- Face of a small soccer robot. It shields a camera and holds a visor and a microphone.
- Datum: head's middle; x sideways, y back, z up.
- Rear half of the head: meets it at y = −4, about 71 mm across, with a common skin. Its lip reaches 2 mm forward under the crown, 3.25 mm below the skin. Two 2.2 mm tapping screws come from behind at x = ±29.5, z = −3.
- Camera bracket: front face at y = −12.5; tapping screws from behind at x = ±20.5, z = −5.5 and x = ±11, z = 22.5.
- Visor: view area 55 mm wide, fitted from inside, outer face 2 mm below the skin.
- Microphone: 9.7 × 4.5 mm, aimed 40° upward, front 36.5 mm from the datum.
- Neck fork: 49.2 mm over its screw heads, pivot 20 mm below the datum; the head nods 60° down, 30° up.
- Falls can push the face with about 77 N.
- 20 a year, white.

A double-curved shell with bosses at several depths would need a costly mould, which 20 a year cannot repay. I print it in PA12 powder, which is tough enough for knocks, and paint it white.

The wall is 2.4 mm, which leaves 0.85 mm to the rear half's lip. Bosses of 5 and 6 mm run from the shell to the bracket and to the parting plane. Their 1.7 mm pilot holes let the tapping screws cut their own thread.

The visor is set back behind the window, so brow and chin meet the floor first. The window's rim is rounded at 0.5 mm: where it cuts the skin at a slant, a sharp edge would print ragged.

The microphone sits in a 10 mm pocket behind an 8.5 mm port, whose rim stops it. The neck opening is 51 mm wide, 0.9 mm clear of the fork's screw heads on each side.

CAD program (FreeCAD, mm):

```python
"""Head front."""

import math

import FreeCAD as App
import Part
from FreeCAD import Vector

SHEET = 2
WALL, PRINT_PLAY = 1.5, 0.3  # from the microphone's side to its holder's outside, and the play across its pocket, which leaves a wall of 1.35
TAPPING_PILOT = 1.7
PILOT_DEPTH = 5.1
ARM = dict(name="Arm servo", half=10.5, tail=33, corner=4, hole_x=7.5, tail_row=30, socket=22, groove=11, mouth=7.5, collar=20)
HEAD_PROFILE = [(0, -41), (16, -38), (28.5, -27.5), (35, -11), (35, 4), (30.5, 18), (22.5, 30), (14, 40), (7.5, 50), (2, 60)]  # radius, height toward the tip
HEAD_TIP_H, HEAD_RAKE = 61.5, 80  # the tip's axis leans back by the rake
FACE_WALL = 2.4
HEAD_SPLIT = -4
NECK_OPENING = [(-6, -8), (-47, -31), (0, -70), (70, -20), (32, -2)]
NECK_OPENING_HALF = 25.5
VISOR = [(0, 13, 2), (-17, 18, 25), (-27.5, 16, 1), (-26.5, 6.5, 12), (-14, -3, 30), (0, -10, 3), (14, -3, 30), (26.5, 6.5, 12), (27.5, 16, 1), (17, 18, 25)]
VISOR_END = -13
WINDOW_RIM_R = 0.5  # the window's rim is rounded, so that it prints whole where it meets the skin at a slant
MIC_D, MIC_H, MIC_RISE, MIC_SEAT, MIC_PORT = 9.7, 4.5, 40, 36.5, 8.5
HEAD_SCREWS, HEAD_BOSS_D = [(-29.5, -3), (29.5, -3)], 6
FACE_SCREWS = [(k * x, z) for k in (-1, 1) for x, z in ((20.5, -5.5), (11, 22.5))]  # from behind, through the camera bracket
BRACKET_FACE = -ARM["half"] - SHEET
X = Vector(1, 0, 0)
Y = Vector(0, 1, 0)
Z = Vector(0, 0, 1)
THROUGH = 200


def front(y=0):
    """Placement with (x, z) coordinates; its own z axis points toward -y."""
    return App.Placement(Vector(0, y, 0), App.Rotation(X, 90))


def outline(plane, corners):
    """Face with rounded corners, each given as (u, v, radius)."""
    arcs = []
    for i, (u, v, radius) in enumerate(corners):
        corner = Vector(u, v, 0)
        before = corners[i - 1]
        after = corners[(i + 1) % len(corners)]
        back = (Vector(before[0], before[1], 0) - corner).normalize()
        onward = (Vector(after[0], after[1], 0) - corner).normalize()
        half = back.getAngle(onward) / 2
        reach = radius / math.tan(half)
        middle = (back + onward).normalize() * (radius / math.sin(half) - radius)
        arcs.append((corner + back * reach, corner + middle, corner + onward * reach))
    edges = []
    for i, arc in enumerate(arcs):
        edges.append(Part.Arc(*arc).toShape())
        edges.append(Part.LineSegment(arc[2], arcs[(i + 1) % len(arcs)][0]).toShape())
    face = Part.Face(Part.Wire(edges))
    face.Placement = plane
    return face


def cylinders(plane, centres, d, length):
    shape = Part.makeCompound([Part.makeCylinder(d / 2, length, Vector(u, v, 0)) for u, v in centres])
    shape.Placement = plane
    return shape


def spline(points):
    curve = Part.BSplineCurve()
    curve.interpolate(points, InitialTangent=Vector(0, 1, 0), FinalTangent=Vector(0, -1, 2).normalize())
    return curve.toShape()


def teardrop(inset=0):
    """The head's outer form, or the form that lies so far inside it."""
    skin = spline([Vector(0, r, h) for r, h in HEAD_PROFILE])
    points = []
    for k in range(17):
        t = skin.getParameterByLength(skin.Length * k / 16)
        points.append(skin.valueAt(t) + X.cross(skin.tangentAt(t)) * inset)
    points = [Vector(0, 0, points[0].z)] + [p for p in points[1:] if p.y > 1]
    tip = Vector(0, 0, points[-1].z + HEAD_TIP_H - HEAD_PROFILE[-1][1])
    profile = Part.Wire([
        spline(points),
        Part.LineSegment(points[-1], tip).toShape(),
        Part.LineSegment(tip, points[0]).toShape(),
    ])
    form = Part.Face(profile).revolve(Vector(0, 0, 0), Z, 360)
    return form.rotated(Vector(0, 0, 0), X, -HEAD_RAKE)


def mic_plane(distance):
    turn = App.Rotation(X, 90 - MIC_RISE)
    return App.Placement(turn.multVec(Z * distance), turn)


room = teardrop(FACE_WALL)
room = room.cut(cylinders(front(HEAD_SPLIT + 1), HEAD_SCREWS, HEAD_BOSS_D, THROUGH))
room = room.cut(cylinders(front(BRACKET_FACE), FACE_SCREWS, HEAD_BOSS_D - 1, THROUGH))
room = room.cut(cylinders(mic_plane(MIC_SEAT - MIC_H), [(0, 0)], MIC_D + 2 * WALL, THROUGH))

face = teardrop().cut(room)
face = face.common(Part.makeBox(2 * THROUGH, THROUGH, 2 * THROUGH, Vector(-THROUGH, HEAD_SPLIT - THROUGH, -THROUGH)))
face = face.cut(outline(front(VISOR_END), VISOR).extrude(Y * -THROUGH))

# the window's rim on the outer skin; the skin's other edges reach the split
skin = max(face.Faces, key=lambda f: f.Area)
rim = [e for e in skin.Edges if e.BoundBox.YMax < HEAD_SPLIT - 1]
face = face.makeFillet(WINDOW_RIM_R, rim)

neck = [Vector(-NECK_OPENING_HALF, y, z) for y, z in NECK_OPENING]
face = face.cut(Part.Face(Part.makePolygon(neck + neck[:1])).extrude(X * (2 * NECK_OPENING_HALF)))
face = face.cut(cylinders(mic_plane(MIC_SEAT - MIC_H - 1), [(0, 0)], MIC_D + PRINT_PLAY, MIC_H + 1))
face = face.cut(cylinders(mic_plane(MIC_SEAT), [(0, 0)], MIC_PORT, THROUGH))
face = face.cut(cylinders(front(HEAD_SPLIT), HEAD_SCREWS, TAPPING_PILOT, PILOT_DEPTH))
face = face.cut(cylinders(front(BRACKET_FACE), FACE_SCREWS, TAPPING_PILOT, PILOT_DEPTH))

result = face.removeSplitter()
Part.show(result)
```
